Between a robot's body and its fixed left arm there is a visible gap to fill, 120 times a year, with a piece that also backs the joint. From the body's axis, x to the left, a steel ear presents its face at x 140 and the arm's flat inner face lies at x 168, both centred on y 0 at 1,186 mm height; four 8 mm steel sleeves at ±10 by ±10 and two 6 mm dowels at y ±16 run across from ear to arm, and a load on the hand twists the joint with 25.5 N m. The painted body cover bulges between them, with half widths of 153 at 1,140 high, 161 at 1,190 and 162 at 1,222, and its rear half must pull straight off backward with the arm in place. The cover's halves meet at y 0, where each has a notch 24 mm deep and about 50 mm high that lets the joint through.

The ring must fit a curved cover on one side and a flat arm on the other, so I sinter it in PA12 and paint it.

A hub, 44 mm across with a 12 mm bore, spans the 28 mm from ear to arm and takes the clamping. Round it stands a thin drum, 104 mm across with a 2.5 mm wall and a 3 mm face, which is what people see. Its inner edge follows the cover 2 mm off, so paint does not rub. Toward the rear I cut that edge back to clear the cover's widest line, so the rear half slides off past it.

The twist puts 25.5 / 0.032 = 800 N on each dowel. Arm and ear push it opposite ways, 34 mm apart, which tips it in the 28 mm hub: 6 x 800 x 34 / (6 x 28²) is about 35 MPa at the hub's ends, if friction gives no help. The dowel holes are reamed to 6.03 mm for a close fit. The sleeves get 8.2 mm, so that the dowels bear first. A 2.5 mm radius softens the rim by the arm.

The model, in CadQuery:

```python
"""Left shoulder ring."""

import math
import cadquery as cq


def corners(x, y, at=(0, 0)):
    return [(at[0] + i * x, at[1] + j * y) for j in (-1, 1) for i in (-1, 1)]


def polar(radius, *angles):
    return [(radius * math.cos(math.radians(a)), radius * math.sin(math.radians(a))) for a in angles]


WALL = 3
SKIN = ((180, 254, 254, 2), (260, 251, 251, 2), (340, 246, 246, 2), (420, 238, 237, 2), (505, 225, 222, 2.04), (595, 206, 200, 2.1), (665, 187, 179, 2.17),
        (730, 169, 158, 2.25), (790, 152, 140, 2.32), (845, 137, 125, 2.38), (900, 126, 113, 2.4), (960, 122, 106, 2.4), (1020, 127, 106, 2.4), (1080, 139, 110, 2.42),
        (1140, 153, 110, 2.48), (1190, 161, 102, 2.55), (1222, 162, 89, 2.55), (1241, 154, 75, 2.45), (1256, 131, 59, 2.3), (1267, 105, 43, 2.15), (1275, 76, 27, 2), (1280, 46, 13, 2))
SHOULDER_Z, SHOULDER_EAR_X, ARM_X, RING_R, RING_HUB = 1186, 140, 168, 52, 44
ARM_HOLES, RING_BORE, RING_GAP = corners(10, 10), 12, 2
ARM_SLEEVE = (4.3, 8, 35)
ARM_DOWELS = polar(16, 0, 180)
ARM_DOWEL_SLIP = 6.03
ARM_WALL = 2.5
SPIGOT_PLAY = 0.2


def running(steps):
    """The distance from the start to each point."""
    run = [0]
    for step in steps:
        run.append(run[-1] + step)
    return run


def curve(points):
    """400 points on the natural spline through these, whose first three numbers set the spacing."""
    steps = [math.dist(a[:3], b[:3]) for a, b in zip(points, points[1:])]
    bends = [[0] * len(points[0]) for _ in points]
    for _ in range(30):
        for k in range(1, len(points) - 1):
            p, q = steps[k - 1:k + 1]
            bends[k] = [(6 * ((c - b) / q - (b - a) / p) - p * u - q * v) / (2 * (p + q)) for a, b, c, u, v in zip(*points[k - 1:k + 2], bends[k - 1], bends[k + 1])]
    run, out = running(steps), []
    for i in range(400):
        s = run[-1] * i / 399
        k = min(sum(r <= s for r in run), len(steps)) - 1
        t = (s - run[k]) / steps[k]
        out.append([a + (b - a) * t - t * (1 - t) * steps[k] ** 2 * ((2 - t) * u + (1 + t) * v) / 6 for a, b, u, v in zip(points[k], points[k + 1], bends[k], bends[k + 1])])
    return out


def point_at(line, value, column):
    """The point of a line at which that column has the value."""
    k = min(max(sum(p[column] <= value for p in line), 1), len(line) - 1)
    t = (value - line[k - 1][column]) / (line[k][column] - line[k - 1][column])
    return [a + (b - a) * t for a, b in zip(line[k - 1], line[k])]


def oval(turn, along, a, b, full):
    """A point of an oval section; full is 2 for an ellipse, and more for a squarer one."""
    c, s = math.cos(turn), math.sin(turn)
    r = (abs(c) ** full + abs(s) ** full) ** (1 / full)
    return a * c / r, b * s / r, along


def meridian(rows, turn, depth):
    """A line along the body, depth under its surface."""
    line, out = [oval(turn, *r) for r in rows], []
    for k, (p, r) in enumerate(zip(line, rows)):
        u = [b - a for a, b in zip(oval(turn - 0.001, *r), oval(turn + 0.001, *r))]
        v = [b - a for a, b in zip(line[max(k - 1, 0)], line[min(k + 1, len(line) - 1)])]
        normal = [u[i - 2] * v[i - 1] - u[i - 1] * v[i - 2] for i in range(3)]
        out.append([c - depth * n / math.hypot(*normal) for c, n in zip(p, normal)])
    return out


def sculpt(rows, start, end, depth=0, sections=20, spans=32):
    """A smooth solid along z, depth under the surface that the rows give."""
    lines = [meridian(rows, k * math.tau / spans, depth) for k in range(spans)]
    run = running(math.dist(a, b) for a, b in zip(lines[0], lines[0][1:]))
    scale = [(s, p[2]) for s, p in zip(run, lines[0])]
    first, last = point_at(scale, start, 1)[0], point_at(scale, end, 1)[0]
    wires = []
    for i in range(sections):
        level = point_at(scale, first + (last - first) * i / (sections - 1), 0)[1]
        points = [cq.Vector(*point_at(line, level, 2)) for line in lines]
        points = points[-spans // 4:] + points[:-spans // 4]
        edge = cq.Edge.makeSpline(points, periodic=True, parameters=list(range(spans + 1)))
        wires.append(cq.Wire.assembleEdges([edge]))
    return cq.Solid.makeLoft(wires)


def shoulder(x):
    """A workplane across the shoulder axis, facing out."""
    return cq.Workplane("YZ", origin=(x, 0, SHOULDER_Z))


skin_rows = curve(SKIN)
body = sculpt(skin_rows, SHOULDER_Z - RING_R - 8, SHOULDER_Z + RING_R + 8, -RING_GAP, sections=12)

# the back shell draws off with the arms on
widest = [(point_at(skin_rows, z, 0)[1] + RING_GAP + 0.5, z) for z in range(SHOULDER_Z - RING_R - 2, SHOULDER_Z + RING_R + 3, 9)]
draw = (
    cq.Workplane("XZ")
    .moveTo(*widest[0])
    .spline(widest[1:], includeCurrent=True)
    .lineTo(0, SHOULDER_Z + RING_R + 2)
    .lineTo(0, SHOULDER_Z - RING_R - 2)
    .close()
    .extrude(-(RING_R + 1))
)

ring = (
    shoulder(SHOULDER_EAR_X + 3)
    .circle(RING_R)
    .extrude(ARM_X - SHOULDER_EAR_X - 3)
    .faces(">X")
    .edges()
    .fillet(2.5)
    .cut(cq.Workplane(obj=body))
    .cut(draw)
    .cut(shoulder(SHOULDER_EAR_X).circle(RING_R - ARM_WALL).extrude(ARM_X - WALL - SHOULDER_EAR_X))
    .union(shoulder(SHOULDER_EAR_X).circle(RING_HUB / 2).extrude(ARM_X - 1 - SHOULDER_EAR_X))
)

# For the sleeves and the dowels, through the ring and the arm.
for points, d in ((ARM_HOLES, ARM_SLEEVE[1] + SPIGOT_PLAY), (ARM_DOWELS, ARM_DOWEL_SLIP), ([(0, 0)], RING_BORE)):
    ring = ring.cut(shoulder(0).pushPoints(points).circle(d / 2).extrude(ARM_X + 1))

result = ring
```
